For a toy quadcopter's obstacle sensor: the housing over its board. Datum: the housing's lower edge, on the head's vertical axis.

- Board: 20.4 x 17.6 mm, top face at 3.2 mm.
- Four infrared emitters with 3 mm lenses look out level at 6.0 mm height. The lens tips lie 10.6 mm to the front, 11.2 mm to the rear and 11.6 mm to each side.
- One infrared receiver stands on the axis. It must see only echoes that arrive through a separate clear turret above, never the emitters directly.
- The turret has a spigot 5.2 mm in diameter and 2.4 mm long, cemented in from above. It stands 6 mm above the lid, on a collar 6.1 mm in diameter.
- Two 1.7 mm self-tapping screws come up through the board at (6.8, 6.1) and (-6.8, -6.1) with 4 mm of thread to spare.
- A base plate closes the housing from below.
- The aircraft, 71 g, may land on it upside down from 1 m.
- 100,000 a year. Side-moving mould pieces are dear but allowed on a part this small.

Lenses that look four ways need four side holes, and no single direction of pull forms them. I accept four slides, since the part is only 26.4 mm long over its window rings, and mould it in near-black ABS. The front slide also forms the sunk panel there.

The box is 21.4 mm wide, so the side lenses at 11.6 mm would poke out of it. A cheek on each side reaches 13 mm and covers them with a 1.2 mm wall. The windows are 3.4 mm holes, just over the lens, each with a raised ring.

Stray light is the real problem. A tube of 7.5 mm outside diameter runs from the lid down to the board round the receiver, so light inside the housing can't reach it. The ABS must get its colour from carbon black, since many dark dyes let infrared through. The tube's upper end is the turret's seat, 5.35 mm wide to leave room for cement.

Two bosses of 3.5 mm come down to the board and take the screws, which clamp board and base together. In an upside-down landing the turret strikes first. Its collar passes the blow to the lid, which is 1.3 mm thick, and to the tube, which stands on the board. Whether they bear the fall from 1 m is for a drop test of the first mouldings to show. The lid's edges are rounded for when the aircraft tips over onto them, and it has shallow slanted grooves.

The part in build123d (millimetres):

```python
"""Head cover. The brief's datum, the lower edge, lies at z = 65.5; the front faces -x."""

import math
from functools import cache
from build123d import *

DRAFT = 1.0  # degrees
CEMENT = 0.15  # play of a peg or tenon that is bonded with solvent
PILOT_D = 1.35
BOSS_D = 3.5
HEAD_L = 25.2
HEAD_W = 21.4
HEAD_BOTTOM = 65.5
HEAD_TOP = 76.6
HEAD_EDGE = 1.6
HEAD_WALL = 1.2
CHEEK, CHEEK_TOP = [(-5.4, 10), (-3.9, 13), (3.9, 13), (5.4, 10)], 75
EYE_Z, EYE_D, EYE_RING_D = 71.5, 3.4, 5.5
LID_GROOVE_X, LID_GROOVE_PITCH, LID_GROOVE, LID = -0.8, 3.3, 0.4, 1.3
HEAD_SCREWS = [(6.8, 6.1), (-6.8, -6.1)]
HEAD_BOARD_Z = 67.9
HEAD_BOARD_T = 0.8
TURRET_D = 5.2
TURRET_SPIGOT = 2.4
LIGHT_WALL_D = 7.5


def both_sides(half):
    """A closed outline from its half on the +y side."""
    return list(half) + [(x, -y) for x, y in reversed(half) if y]


def on_side(points, side):
    return [(p[0], side * p[1], *p[2:]) for p in points]


def inset(points, by):
    """A closed outline moved inward, with mitred corners."""
    turn = math.copysign(1, sum(a[0] * b[1] - b[0] * a[1] for a, b in zip(points, points[1:] + points[:1])))
    moved = []
    for a, b, c in zip(points[-1:] + points[:-1], points, points[1:] + points[:1]):
        m, n = (Vector(p[1] - q[1], q[0] - p[0]).normalized() * turn for p, q in ((a, b), (b, c)))
        p = Vector(b) + (m + n) * (by / (1 + m.dot(n)))
        moved.append((p.X, p.Y))
    return moved


def lean(height, draft=DRAFT):
    return abs(height) * math.tan(math.radians(draft))


def oblong(x0, x1, y0, y1):
    return [(x0, y0), (x1, y0), (x1, y1), (x0, y1)]


def outline(points, rounds=None):
    """A polygon that faces up, whichever way round its corners run; rounds gives some corners a radius, by their number."""
    backward = sum(a[0] * b[1] - b[0] * a[1] for a, b in zip(points, points[1:] + points[:1])) < 0
    face = Face(Wire.make_polygon(points[::-1] if backward else points))
    for k, radius in (rounds or {}).items():
        face = face.fillet_2d(radius, [face.vertices().sort_by_distance(Vector(points[k]))[0]])
    return face


def drafted(points, z0, z1, draft=DRAFT):
    """An outline drawn from z0 to z1, narrowing by the draft as it goes."""
    ends = [(points, z0), (inset(points, lean(z1 - z0, draft)), z1)]
    return Solid.make_loft([Wire.make_polygon([(x, y, z) for x, y in ring]) for ring, z in ends], ruled=True)


def across(points, half=120, rounds=None):
    """An outline in x and z, drawn out to both sides."""
    return Solid.extrude(Plane.XZ.offset(half) * outline(points, rounds), (0, 2 * half, 0))


def pin(x, y, z0, z1, d, draft=0.6):
    """A round boss, peg or core pin of diameter d at z0 that narrows toward z1."""
    plane = Plane((x, y, z0), x_dir=(1, 0, 0), z_dir=(0, 0, math.copysign(1, z1 - z0)))
    if not draft:
        return Solid.make_cylinder(d / 2, abs(z1 - z0), plane)
    return Solid.make_cone(d / 2, d / 2 - math.copysign(lean(z1 - z0, draft), draft), abs(z1 - z0), plane)


def head_room():
    """The head's inside, in plan."""
    cheek = [(-4.2, HEAD_W / 2 - HEAD_WALL), (-3.1, CHEEK[1][1] - HEAD_WALL), (3.1, CHEEK[1][1] - HEAD_WALL), (4.2, HEAD_W / 2 - HEAD_WALL)]
    return both_sides([(-HEAD_L / 2 + HEAD_WALL + 0.6, cheek[0][1]), *cheek, (HEAD_L / 2 - HEAD_WALL, cheek[0][1])])


def eye_planes():
    """The outer face at each of the four windows, and how far its ring stands out."""
    reach = {180: (HEAD_L / 2 - 0.6, 1.5), 0: (HEAD_L / 2 - 0.1, 0.4), 90: (CHEEK[1][1] - 0.1, 0.45), 270: (CHEEK[1][1] - 0.1, 0.45)}
    return [(Plane((0, 0, EYE_Z), z_dir=(math.cos(math.radians(a)), math.sin(math.radians(a)), 0)).offset(r), out) for a, (r, out) in reach.items()]


@cache
def make_head_cover():
    with BuildPart() as cover:
        add(drafted(oblong(-HEAD_L / 2, HEAD_L / 2, -HEAD_W / 2, HEAD_W / 2), HEAD_BOTTOM, HEAD_TOP, 0.6))
        fillet(cover.edges().group_by(Axis.Z)[-1].filter_by(Axis.X), HEAD_EDGE)
        fillet([e for e in cover.faces().sort_by(Axis.X)[-1].edges() if e.center().Z > HEAD_BOTTOM + 0.1], 1.0)
        fillet([e for e in cover.faces().sort_by(Axis.X)[0].edges() if e.center().Z > HEAD_BOTTOM + 0.1], 0.3)
        for side in (1, -1):  # the lower edges are broken
            y = HEAD_W / 2
            add(Rot(0, 0, 90) * across([(side * (y - 0.8), HEAD_BOTTOM - 0.3), (side * (y + 0.3), HEAD_BOTTOM - 0.3), (side * (y + 0.3), HEAD_BOTTOM + 0.8)], HEAD_L), mode=Mode.SUBTRACT)
        for side in (1, -1):
            with BuildPart(mode=Mode.PRIVATE) as cheek:
                add(drafted(on_side(CHEEK, side), HEAD_BOTTOM, CHEEK_TOP, 0.6))
                chamfer(cheek.edges().group_by(Axis.Z)[-1].sort_by(Axis.Y)[-1 if side > 0 else 0], 0.9)
            add(cheek.part)
            for k in (-1, 0, 1):
                x = LID_GROOVE_X + k * LID_GROOVE_PITCH
                add(drafted(on_side([(x - 1, 6.8), (x, 6.8), (x + 2.7, 11), (x + 1.7, 11)], side), HEAD_TOP - LID_GROOVE, HEAD_TOP + 1, -8), mode=Mode.SUBTRACT)

        # Sunk front panel, and a ring round each window
        with BuildSketch(Plane.YZ.offset(-HEAD_L / 2 + 0.6)):
            with Locations((0, (HEAD_BOTTOM + HEAD_TOP) / 2)):
                RectangleRounded(HEAD_W - 1.9, HEAD_TOP - HEAD_BOTTOM - 1.8, 0.9)
        extrude(amount=-1, mode=Mode.SUBTRACT)
        for plane, out in eye_planes():
            add(Solid.make_cone(EYE_RING_D / 2 + 0.05, EYE_RING_D / 2 - 0.05, out + 0.3, plane.offset(-0.3)))

        # Inside: bosses for the base's screws and a tube from the turret down to the board, which keeps the emitters' light off the receiver
        with BuildPart(mode=Mode.PRIVATE) as room:
            add(drafted(head_room(), HEAD_BOTTOM, CHEEK_TOP - 1.4, 0.6))
            add(drafted(inset(head_room()[:1] + head_room()[5:7] + head_room()[-1:], 0.3), HEAD_BOTTOM, HEAD_TOP - LID, 0.6))
        add(room.part, mode=Mode.SUBTRACT)
        for x, y in HEAD_SCREWS:
            add(pin(x, y, HEAD_BOARD_Z + HEAD_BOARD_T, HEAD_TOP - 0.5, BOSS_D, -0.6))
            add(pin(x, y, HEAD_BOARD_Z + HEAD_BOARD_T, HEAD_TOP - 2, PILOT_D), mode=Mode.SUBTRACT)
        add(pin(0, 0, HEAD_TOP - 0.5, HEAD_BOARD_Z + HEAD_BOARD_T, LIGHT_WALL_D))
        add(pin(0, 0, HEAD_TOP - TURRET_SPIGOT, HEAD_BOARD_Z, TURRET_D + CEMENT, -0.6), mode=Mode.SUBTRACT)
        add(pin(0, 0, HEAD_TOP - TURRET_SPIGOT, HEAD_TOP + 1, TURRET_D + CEMENT, 0), mode=Mode.SUBTRACT)
        for plane, out in eye_planes():
            add(Solid.make_cone(EYE_D / 2 - 0.05, EYE_D / 2 + 0.05, 3.5, plane.offset(-1.5)), mode=Mode.SUBTRACT)
    return cover.part


result = make_head_cover()
```
